- Carries gear, output bearing and motor of a robot's wrist joint, as a unit that slides into a casting. 400 a year.
- Datum: the bearing's outer face, z outward.
- Casting: 55 mm bore, 68.5 mm mouth, seat at z −14. M3 on a 61 mm circle every 45°, except 0° and 180°; 3 mm dowel at 67.5°.
- Bearing: 55 mm outside, down to z −10. A clamp ring with a 1 mm spigot holds it; two M3 at 0° and 180° fix the ring on the bench.
- Gear ring: 50 mm outside, face at z −30.5, six M3 on 44 mm, heads 5.5 mm. A 35.3 mm cup passes it.
- Motor can: 50 mm outside, from z −36.5; three radial M2.5 at z −41, at 30°, 150° and 270°.
- Stop pin: 4 × 16 mm, on 61.5 mm at 202.5°, top at z 9.5.
- 19 N m torque, 13 N m tilt.

Bearing, gear ring and motor must share one axis, so a single turned piece holds all three. 6061 is light and strong enough: the thinnest wall between gear ring and flange, 2.2 mm at a radius of 26 mm, sees 19,000 / (2π × 26.4² × 2.2) = 2 MPa of shear.

The bearing goes in from the front, gear ring and motor from the rear. Between them stands a 7 mm web, which the ring is screwed to. Its 37 mm opening lets the cup through. In front of it the bore is 50.5 mm, which clears the screw heads by 0.5 mm.

The 68 mm flange seats on the casting. Its front face ends at z 0.85, so the clamp ring's spigot meets the bearing first and 0.15 mm stays open under the ring.

The stop pin is pressed 7.35 mm deep into a 3.98 mm reamed hole. Three countersunk holes take the motor's screws flush, because the spigot has to slide into the casting.

The model, in CadQuery:

```python
"""Gear housing."""

import math
import cadquery as cq

STOP_PIN = 16  # length of the hardened pins, which are pressed into holes from an undersize dowel reamer
WRIST_STOP = dict(angle=202.5, circle=61.5, pin=4, pin_top=9.5)  # a pin in the gear housing runs in a groove of the next link
SLIP = 0.03
PRESS = 0.02
SEAM = 0.5  # between links that turn on each other
RING_GAP = 0.15  # under a hub or clamp ring, so that its screws clamp the narrowest bearing ring that is sold
LEAD, SMALL_LEAD = 0.5, 0.3  # lead-in chamfers
PITCH = {3: 0.5}
CLEAR = {2.5: 2.9, 3: 3.4}
SINK = 2.24  # ISO 10642 head over thread diameter
DOWEL = 8  # length of the pins that clock the drives, hubs and links
JIG_LEAD = 1  # a hand reamer's lead needs so much more hole under a pin; the drill's point lies deeper still

od, width, gear_circle, screw, web_t, cup, pitch_d = 50, 6, 44, 3, 7, 18.5, 35.56
bearing_d, bearing_w = 55, 10
room, housing, spigot, seat = 50.5, 68, 55, 14
mount_circle, mount = 61, 3

CAN_SEAT, CAN_SCREW_AT, CAN_SCREW = 8, 4.5, 2.5  # the motor goes into the gear housing last, and three radial screws hold it
CLAMP_SPIGOT = 1
SHAFT_COLLAR = 2
CLAMP_SCREWS = 8
HOUSING_FACE = CLAMP_SPIGOT - RING_GAP
cup_face = -bearing_w - SHAFT_COLLAR
ring_face = cup_face - cup  # the circular spline's seat
can = ring_face - width


def polar(r, angle):
    return r * math.cos(math.radians(angle)), r * math.sin(math.radians(angle))


def circle(d, n, start=0):
    return [polar(d / 2, start + 360 * k / n) for k in range(n)]


def keepers(spots):
    """The two opposite screws of a circle that hold a cartridge together on the bench."""
    return spots[::len(spots) // 2]


def others(spots):
    return [p for p in spots if p not in keepers(spots)]


def dowel_spot(d, n, turn=0):
    """Between the second and the third of a circle of n screws."""
    return polar(d / 2, 1.5 * 360 / n + turn)


WRIST_PIN, CAN_SCREW_ANGLES = polar(WRIST_STOP["circle"] / 2, WRIST_STOP["angle"]), (30, 150, 270)

end, web, web_bore = can - CAN_SEAT, ring_face + web_t, round(pitch_d + 1.4)
outer_r, spigot_r, can_r, bearing_r = housing / 2, (spigot - SLIP) / 2, od / 2, bearing_d / 2

piece = (
    cq.Workplane("XZ")
    .polyline([
        (outer_r - SMALL_LEAD, HOUSING_FACE), (outer_r, HOUSING_FACE - SMALL_LEAD),
        (outer_r, -seat + SMALL_LEAD), (outer_r - SMALL_LEAD, -seat),
        (spigot_r, -seat),
        (spigot_r, end + LEAD), (spigot_r - LEAD, end),
        (can_r + LEAD, end), (can_r, end + LEAD),
        (can_r, ring_face), (web_bore / 2, ring_face),
        (web_bore / 2, web), (room / 2, web),
        (room / 2, -bearing_w), (bearing_r, -bearing_w),
        (bearing_r, HOUSING_FACE - LEAD), (bearing_r + LEAD, HOUSING_FACE),
    ])
    .close()
    .revolve(360, (0, 0, 0), (0, 1, 0))
)

# clamp screws, two of them tapped, and the wrist's stop pin
spots = circle(mount_circle, CLAMP_SCREWS)
pin_d, pin_depth = WRIST_STOP["pin"] - PRESS, HOUSING_FACE + STOP_PIN - WRIST_STOP["pin_top"]
piece = (
    piece.copyWorkplane(cq.Workplane("XY", origin=(0, 0, HOUSING_FACE)))
    .pushPoints(others(spots)).hole(CLEAR[mount], seat + HOUSING_FACE)
    .pushPoints(keepers(spots)).hole(mount, 6.5)
    .pushPoints(keepers(spots)).hole(mount - PITCH[mount], 6.5 + 3 * PITCH[mount])
    .pushPoints([WRIST_PIN]).hole(pin_d, pin_depth)
    .pushPoints([WRIST_PIN]).hole(round(pin_d - 0.2, 1), pin_depth + 1)
)

# circular spline's screws
piece = (
    piece.copyWorkplane(cq.Workplane("XY", origin=(0, 0, web)))
    .pushPoints(circle(gear_circle, 6)).hole(CLEAR[screw], web_t)
)

# Reamed by hand, down to the drill's point.
dowel_top = -seat + DOWEL / 2 + SEAM + JIG_LEAD
dowel_hole = (
    cq.Workplane("XZ", origin=(*dowel_spot(mount_circle, CLAMP_SCREWS), 0))
    .polyline([(0, -seat), (mount / 2, -seat), (mount / 2, dowel_top), (0, dowel_top + 0.3 * mount)])
    .close()
    .revolve(360, (0, 0, 0), (0, 1, 0))
)
piece = piece.cut(dowel_hole)

# countersunk radial screws for the motor
for angle in CAN_SCREW_ANGLES:
    radial = cq.Plane(
        origin=(*polar(spigot / 2, angle), can - CAN_SCREW_AT),
        xDir=(0, 0, 1),
        normal=(*polar(1, angle), 0),
    )
    piece = (
        piece.copyWorkplane(cq.Workplane(radial))
        .pushPoints([(0, 0)])
        .cskHole(CLEAR[CAN_SCREW], CAN_SCREW * SINK + 1, 90, depth=(spigot - od) / 2 + 0.2)
    )

result = piece
```
